Please design the lid over the electronics bay on the back of our survey drone; we need 150 a year. Heights are from the ground and x from the nose.

The opening starts at x 440, height 284, and runs 290 mm aft, falling 4°. Its corners have 1.6 mm radius. The body is 149 wide at the opening's front edge and 101 at its rear edge; the crown above them is 320 and 284 high. The lid has to carry on that curved surface.

A rim under the opening has two M3 threads on the centreline, at x 449 and 724, in seats 1.7 mm below the body's outer surface. It also carries 2 mm foam on a bed 3 mm below that surface. In flight, suction pulls with about 14 N. Expect sun, 40 °C and showers. Crews open it often.

The lid is a piece of the body's own surface, so I form it from ASA sheet in a hollow tool, which puts the accurate face outside. Its sides lean inward all the way up, and it leaves the tool straight. It is then drilled and painted white.

The wall is 1.5 mm. With the bed 3 mm down, that leaves 1.5 mm for the 2 mm foam, which is squeezed by 0.5 mm all round. The edge stands 0.6 mm back from the opening on every side, so paint and warm days don't jam it there. The lid's four corners are rounded to 1 mm, seen from the side, which keeps the gap at 0.6 mm all the way round: the opening's 1.6 mm radius would leave a square corner only 0.19 mm, and there it could jam.

Two 3.4 mm holes on the spine take the M3 screws, square to the skin. Suction puts only 7 N on each. Between them the arched section, 20 to 36 mm high, has to hold the long edges down on the foam; that is worth a test with a hose.

The part in FreeCAD (millimetres):

```python
"""Avionics hatch. The origin lies on the centreline at the opening's front edge (x 440, height 284); x runs aft along the opening, 4 degrees downward, and z is square to it."""

import math
import FreeCAD as App
import Part
from FreeCAD import Vector

SEAM = 0.09  # half of the bond line between two half shells
GAP = 0.6  # round a hatch
FUSELAGE = [
    (0, 3.5, 190.5, 197.5, 194, 2, 2), (2, 7, 187, 200, 194, 2, 2), (7, 13, 181, 204.5, 194, 2, 2.1), (20, 25, 171, 214.5, 195, 2, 2.3),
    (50, 44, 157, 235, 198, 2, 2.6), (100, 66, 144, 262, 204, 2, 3), (160, 83, 136, 287, 212, 2, 3.3), (230, 93, 133, 305, 221, 2, 3.5),
    (320, 96, 132, 317, 229, 2, 3.7), (420, 93, 135, 320, 234, 2, 3.7), (520, 87, 137, 313, 234, 2, 3.7), (620, 80, 138, 300, 231, 2, 3.6),
    (700, 71, 140, 288, 226, 2, 3.3), (780, 61, 147, 277, 221, 2, 2.9), (880, 50, 159, 265, 216, 2, 2.4), (1000, 41, 169, 251, 212, 2, 2.1),
    (1130, 34, 177, 242, 211, 2, 2), (1260, 30, 181, 240, 211, 2, 2), (1340, 28.5, 182.5, 239.5, 211, 2, 2), (1450, 28.5, 182.5, 239.5, 211, 2, 2)]
SHELL_WALL = 1.5
BELLY_DRAFT = 0.025  # a flat belly rises this much from the seam, so that it leaves its mould
AVIONICS_HATCH = {
    "place": App.Placement(Vector(440, 0, 284), App.Rotation(Vector(0, 1, 0), 4)),
    "length": 290,
    "screws": (449, 724),
}
CORNER = 1.6  # inside corners of routed openings


def block(x0, x1, y0, y1, z0, z1):
    return Part.makeBox(x1 - x0, y1 - y0, z1 - z0, Vector(x0, y0, z0))


def post(d, z0, z1, x=0, y=0):
    """A cylinder along z."""
    return Part.makeCylinder(d / 2, z1 - z0, Vector(x, y, z0))


def spline(points):
    curve = Part.BSplineCurve()
    curve.interpolate(Points=points, Parameters=[float(k) for k in range(len(points))])
    return curve.toShape()


def blend(rows, x):
    """The sizes at x, on smooth curves through the rows that never overshoot them."""
    k = max(0, min(len(rows) - 2, sum(row[0] <= x for row in rows) - 1))
    step = lambda i: rows[i + 1][0] - rows[i][0]
    rate = lambda i, c: (rows[i + 1][c] - rows[i][c]) / step(i)

    def slope(i, c):
        if i in (0, len(rows) - 1):
            return rate(min(i, len(rows) - 2), c)
        a, b = rate(i - 1, c), rate(i, c)
        mean = (a * step(i) + b * step(i - 1)) / (step(i - 1) + step(i))
        return math.copysign(min(abs(mean), 3 * abs(a), 3 * abs(b)), a) if a * b > 0 else 0

    t, h = (x - rows[k][0]) / step(k), step(k)
    return [(1 + 2 * t) * (1 - t) ** 2 * rows[k][c] + t * (1 - t) ** 2 * h * slope(k, c) + t * t * (3 - 2 * t) * rows[k + 1][c] + t * t * (t - 1) * h * slope(k + 1, c)
            for c in range(1, len(rows[0]))]


def stations(a, b, count):
    """Places from a to b that lie closer toward both ends."""
    return [a + (b - a) * (0.2 * k / (count - 1) + 0.4 * (1 - math.cos(math.pi * k / (count - 1)))) for k in range(count)]


def sunk(surface, station, t, depth, axis):
    """The point of surface(station, t) moved within its station's plane until it lies depth under the surface."""
    point = surface(station, t)
    if not depth:
        return point
    along = surface(station + 0.05, t) - surface(station - 0.05, t)
    across = surface(station, min(t + 1e-4, 1)) - surface(station, max(t - 1e-4, 0))
    inward = along.cross(across)
    inward.normalize()
    inward = inward - axis * inward.dot(axis)
    return point + inward * (depth / inward.dot(inward))


def hull_point(rows, x, t, depth=0):
    """On the right half of a body through rows; t runs from 0 at the keel to 1 at the crown."""

    def surface(x, t):
        half, keel, crown, mid, above, below = blend(rows, x)
        c, s = math.sin(math.pi * t), abs(math.cos(math.pi * t))
        n = above if t > 0.5 else below
        k = (c**n + s**n) ** (-1 / n)
        y = (half - SEAM) * c * k
        high = crown - mid if t > 0.5 else keel - mid + BELLY_DRAFT * y * min(n - 2, 1)
        return Vector(x, SEAM + y, mid + high * s * k)

    point = sunk(surface, x, t, depth, Vector(1, 0, 0))
    return Vector(x, 0 if depth else SEAM, point.z) if t in (0, 1) else point


def hull_line(rows, x, depth=0, count=20):
    return [hull_point(rows, x, k / count, depth) for k in range(count + 1)]


def whole_section(points):
    """Both halves as one curve from the keel round to the keel."""
    ring = [Vector(p.x, p.y if 0 < k < len(points) - 1 else 0, p.z) for k, p in enumerate(points)]
    return Part.Wire([spline(ring + [Vector(p.x, -p.y, p.z) for p in ring[-2::-1]])])


def hull(rows, x0, x1, count, depth=0):
    sections = [whole_section(hull_line(rows, x, depth)) for x in stations(x0, x1, count)]
    return Part.makeLoft(sections, True, False, False, 8)


def fuselage(depth=0):
    return hull(FUSELAGE, 3 * max(depth, 0), FUSELAGE[-1][0], 48, depth)


def crown_at(x):
    """The place on the fuselage's spine at x, with z square to the skin."""
    p, q = hull_point(FUSELAGE, x, 1), hull_point(FUSELAGE, x + 0.1, 1)
    return App.Placement(Vector(x, 0, p.z), App.Rotation(Vector(0, 1, 0), -math.degrees(math.atan2(q.z - p.z, 0.1))))


hatch = AVIONICS_HATCH

own = hatch["place"].inverse()
cover = block(GAP, hatch["length"] - GAP, -120, 120, GAP, 100)
bottom = [e for e in cover.Edges if e.BoundBox.YLength > 200 and e.CenterOfMass.z < GAP + 0.01]
cover = cover.makeFillet(CORNER - GAP, bottom)  # keeps the gap even round the opening's corners
cover = cover.common(fuselage().transformed(own.toMatrix()))
cover = cover.cut(fuselage(SHELL_WALL).transformed(own.toMatrix()))
for x in hatch["screws"]:
    cover = cover.cut(post(3.4, -4, 2).transformed((own * crown_at(x)).toMatrix()))

result = cover
Part.show(result)
```
